This is the axle of a cable reel that overhangs from a gearmotor. The cable's inner end, 4 mm thick, must pass from inside the drum through the axle to a slip ring behind the motor.

Datum: the reel's inner face, outward positive. Two aluminium flanges, 2 mm thick and bored 32.2 mm, stand at 0 to 2 and 66 to 68 mm; a drum of 130 mm joins them, and both flanges are to be welded to the axle. The motor's hollow shaft, bore 20 mm, runs from −52 to −1 mm, is 36 mm outside at its outer end and has an M6 set screw at −6 mm. The slip ring's face is at −57 mm; its rotor carries a rubber sleeve, 12.3 mm outside before it is pressed in, from −55 to −45 mm, which the axle must drive.

The full reel weighs 3 kg, and a clutch limits the torque to 1 Nm. Nothing may pass +96 mm. Outdoor use, five a year.

The cable decides the shape: the axle has to be a tube. I turn it from aluminium bar, which can be welded to the aluminium flanges, and drill it 12 mm right through. That bore also grips the slip ring's rubber sleeve.

The inner 55 mm is 19.96 mm in diameter and slides into the motor's shaft. It ends at −56 mm, 1 mm short of the slip ring. At −1 mm it steps up to 32 mm, and this shoulder stops against the shaft's end. The 32 mm part runs on to +71 mm, 3 mm past the outer flange, which leaves room for the weld. At the inner flange only 1 mm is left before the motor's shaft, and a bead there would keep the shoulder from seating, so that flange is welded on its drum side, before the drum goes on.

A milled flat, 8 mm long and about 0.5 mm deep, takes the set screw. A slot of 24 × 8 mm through one wall, midway between the flanges, lets the cable enter the bore at a slant. Sharp edges there could cut the cable's jacket, so they are rounded by 0.5 mm, outside and in the bore.

Stress is small: 30 N at 35 mm gives about 1 Nm, or 1.5 MPa in the thin part.

The part in CadQuery (millimetres):

```python
"""Reel axle. A flat takes the set screw of the gear motor's hollow shaft, and a slot inside the drum lets the tether into the bore."""

import cadquery as cq

REEL_W = 68
AXLE_SLOT = (24, 8)
STAND_T = 4
REEL_GEARBOX = (68, 68, 42)
REEL_COLLAR = (36, 10)
REEL_HUB_D, REEL_SHAFT_D, REEL_BORE = 32, 20, 12

REEL_MOTOR_AT = -1 - REEL_COLLAR[1] - REEL_GEARBOX[2]
REEL_STAND_AT, REEL_SCREW_AT = REEL_MOTOR_AT - STAND_T, -1 - REEL_COLLAR[1] / 2

ends = REEL_STAND_AT + 1, REEL_W + 3
edge = 1  # lead-in at every outer corner
shaft_r, hub_r, bore_r = (REEL_SHAFT_D - 0.04) / 2, REEL_HUB_D / 2, REEL_BORE / 2

# Turned from -x, so that the seam of the round faces lies clear of the slot
axle = (
    cq.Workplane("XZ")
    .polyline([
        (-bore_r - edge, ends[0]),
        (-shaft_r + edge, ends[0]),
        (-shaft_r, ends[0] + edge),
        (-shaft_r, -1),
        (-hub_r + edge, -1),
        (-hub_r, -1 + edge),
        (-hub_r, ends[1] - edge),
        (-hub_r + edge, ends[1]),
        (-bore_r - edge, ends[1]),
        (-bore_r, ends[1] - edge),
        (-bore_r, ends[0] + edge),
    ])
    .close()
    .revolve(360, (0, 0, 0), (0, 1, 0))
)

flat = (
    cq.Workplane("XY")
    .box(2, REEL_SHAFT_D, 8, centered=(False, True, True))
    .translate((REEL_SHAFT_D / 2 - 0.5, 0, REEL_SCREW_AT))
)
slot = (
    cq.Workplane("YZ", origin=(0, 0, REEL_W / 2))
    .slot2D(*AXLE_SLOT, angle=90)
    .extrude(REEL_HUB_D)
)
axle = axle.cut(flat).cut(slot)

# Spares the tether's jacket; from the slot's straight sides the rounding runs on round its ends
axle = (
    axle.edges("|Z")
    .filter(lambda e: abs(e.Center().y) > AXLE_SLOT[1] / 2 - 0.01)
    .fillet(0.5)
)

result = axle
```
